- A breaker mustn't be closed between its positions: racked out, test and connected. This cam must hold it tripped between them.
- Datum: the racking shaft's axis, racked out, with angles rising from forward. From there the shaft turns forward over the top, 30° to test and 70° to connected.
- The shaft is 20 mm thick, with a 4 mm cross hole at 35°.
- A 6 mm follower pin stands straight above the axis. At rest its centre is 46.2 mm up, and it must rest in all three positions.
- Lifting the pin 5 mm trips the breaker; 8 mm is the most that the linkage allows.
- The pin juts 9 mm to the left from a 3 mm link, which slides up and down beside the cam.
- The trip shaft resists with 0.28 N m at about 16 mm, so 17 N on the pin.
- Slow, greased, indoors. 1,000 a year.

Three rest positions at uneven angles call for a cam with three low places and two lobes. The load is only 17 N, so mild steel will do without hardening. The profile is laser-cut from 10 mm plate, then the bore is reamed and cross-drilled.

- **Low places:** at 90°, 120° and 160°, 43 mm from the axis. The resting pin's underside is at 43.2 mm, so it hangs at least 0.2 mm clear and the cam can't half-trip the breaker.
- **Lobes:** 50 mm high at their corners, which lifts the pin 6.6 to 6.8 mm. That is past the 5 mm needed and short of the 8 mm allowed.
- **Flanks:** they rise at about 50°, so a turning shaft lifts the pin without jamming. The notches leave about 2° either way, so the shaft needn't stop exactly.
- **Outline:** the rim covers only the angles that pass the pin. The rest is a 36 mm hub.
- **Thickness:** 10 mm leaves 3 mm on each side of the 4 mm cross hole.

The part in CadQuery (millimetres):

```python
"""Position cam. Its notches let the interlock link down when the breaker is racked out, in test and connected; between them it is held tripped."""

import math
import cadquery as cq

RACK = (222, 87)
RACK_D = 20
RACK_SWING = 70
KEEPER_T = 10
KEEPER_HUB = 18
TEST_SWING = 30
POSITION_R = (43, 50)
POSITION_FLANK = 10
SCREW_Z = 124
NUT_TRAVEL = 52


def polar(centre, radius, angle):
    return centre[0] + radius * math.cos(math.radians(angle)), centre[1] + radius * math.sin(math.radians(angle))


def heading(a, b):
    return math.degrees(math.atan2(b[1] - a[1], b[0] - a[0]))


O = (0, 0)
NUT_Y = RACK[0] - NUT_TRAVEL / 2
NUT_ANGLE = heading(RACK, (NUT_Y, SCREW_Z))
RACK_PINS_ANGLE = NUT_ANGLE + 90

(low, high), flat = POSITION_R, 3.5
out, test, home = (90 + swing for swing in (0, TEST_SWING, RACK_SWING))
lobes = [(*polar(O, radius, angle), 1.5) for a, b in ((out, test), (test, home))
         for radius, angle in ((low, a + flat), (high, a + POSITION_FLANK), (high, (a + b) / 2), (high, b - POSITION_FLANK), (low, b - flat))]
corners = [(*polar(O, low, out - 8), 2), *lobes, (*polar(O, low, home + 8), 2)]

profile = cq.Workplane("YZ").workplane(offset=-KEEPER_T / 2).moveTo(*O)
for before, (y, z, radius), after in zip([O] + corners, corners, corners[1:] + [O]):
    at = cq.Vector(y, z)
    back = (cq.Vector(before[0], before[1]) - at).normalized()
    on = (cq.Vector(after[0], after[1]) - at).normalized()
    half = back.getAngle(on) / 2
    reach, crown = radius / math.tan(half), radius / math.sin(half) - radius
    start, middle, end = at + back * reach, at + (back + on).normalized() * crown, at + on * reach
    profile = profile.lineTo(start.x, start.y).threePointArc((middle.x, middle.y), (end.x, end.y))
sector = profile.close().extrude(KEEPER_T)

bore = cq.Workplane("YZ").workplane(offset=-KEEPER_T).circle(RACK_D / 2).extrude(2 * KEEPER_T)
pin = (
    cq.Workplane(cq.Plane(origin=(0, 0, 0), xDir=(1, 0, 0), normal=(0, *polar(O, 1, RACK_PINS_ANGLE))))
    .circle(4 / 2)
    .extrude(2 * KEEPER_HUB, both=True)
)

result = (
    cq.Workplane("YZ")
    .workplane(offset=-KEEPER_T / 2)
    .circle(KEEPER_HUB)
    .extrude(KEEPER_T)
    .union(sector)
    .cut(bore)
    .cut(pin)
)
```
